This part closes each end of a tubular gas purifier. Measure everything inward from its outer face.

- Body tube: 101.6 mm outside, 97.6 mm bore, welded on with its end at 5 mm.
- Gas port: a 19.9 mm collar passes through on the axis. Its 23 mm lip, 2 mm high, bears at 5 mm and is welded there from inside, so leave torch room.
- Inlet end: a porous disc, 50 × 3 mm, is welded across the gas path, clear of the port's inner end at 11 mm. A coil spring, 56 mm inside and 64 mm outside, stands at 10 mm, pushes with 160 N and must stay centred.
- Outlet end: filter discs 76 mm across begin at 21.5 mm.

One design must serve both ends. Pressure is 15 bar gauge, about 11 kN on the bore. Activation reaches 370 °C. The gas is ultra-clean and dry. Quantity: 2,000 a year.

One piece has to close the tube, hold the port and porous disc, and centre the spring. I turn it from 316L bar, so that these faces run true to each other.

The plate is 10 mm thick under the spring and thins to 5 mm where the port's lip bears. A 54.5 mm boss fits inside the spring with 0.75 mm per side. The boss ends at 16 mm, 5.5 mm short of the outlet filter's discs. Its recess, 50.3 × 3 mm, takes the porous disc.

Behind the disc, a cone opens from 36 to 47 mm. It gives the torch 6.5 mm round the lip and lets gas reach most of the disc.

At the rim, a pilot 97.5 mm across and 1 mm long centres the tube and melts into the weld. A groove of 2.5 mm radius leaves a skirt about 3 mm thick beside the 2 mm tube, so both sides heat more evenly. The 3.5 mm left under the groove is the section to watch at the proof test.

The part in CadQuery (millimetres):

```python
"""Head. A flat end with a skirt for the butt weld, and a boss that carries the frit and centres the spring."""

import cadquery as cq

BODY_D = 101.6
WALL = 2  # as honed
BORE = BODY_D - 2 * WALL
RIM = 5  # from each end to its weld seam
RIM_R = 1.5
WELD_PLAY = 0.1  # in seats that are welded
PILOT_L, PILOT_T = 1, 0.8  # a lip that centres a butt joint and melts into its root
EDGE = 0.5  # chamfers
HEAD_H = 16
PILOT_D, PILOT_Z = BORE - WELD_PLAY, RIM + PILOT_L
GROOVE_R = 2.5  # leaves a thin skirt to weld to, and the weld's root open to the purge gas
GROOVE_D = PILOT_D - 2 * (PILOT_T + GROOVE_R)
SEAT_D, SEAT_Z = 76, 10  # the bed spring stands here
SEAT_FOOT_D = SEAT_D + 2 * (SEAT_Z - PILOT_Z)
BOSS_D = 54.5  # centres the bed spring
FRIT_D, FRIT_T = 50, 3
RECESS_D, SHELF_Z = FRIT_D + 0.3, HEAD_H - FRIT_T
CONE_D, WELL_D = 47, 36  # spreads the gas over the frit
HOLE_D, LAND = 20, 5


def steps(*rows):
    """Half section of a turned piece, from (diameter, z) corners."""
    return [(d / 2, z) for d, z in rows]


groove = (
    cq.Workplane("XZ")
    .moveTo(GROOVE_D / 2, PILOT_Z)
    .circle(GROOVE_R)
    .revolve(360, (0, 0, 0), (0, 1, 0))
)

head = (
    cq.Workplane("XZ")
    .polyline(steps((HOLE_D, 0), (BODY_D, 0), (BODY_D, RIM), (PILOT_D, RIM), (PILOT_D, PILOT_Z), (SEAT_FOOT_D, PILOT_Z),
                    (SEAT_D, SEAT_Z), (BOSS_D, SEAT_Z), (BOSS_D, HEAD_H - EDGE), (BOSS_D - 2 * EDGE, HEAD_H),
                    (RECESS_D, HEAD_H), (RECESS_D, SHELF_Z), (CONE_D, SHELF_Z), (WELL_D, LAND), (HOLE_D, LAND)))
    .close()
    .revolve(360, (0, 0, 0), (0, 1, 0))
    .faces("<Z")
    .edges(cq.selectors.RadiusNthSelector(-1))
    .fillet(RIM_R)
    .cut(groove)
)

result = head
```
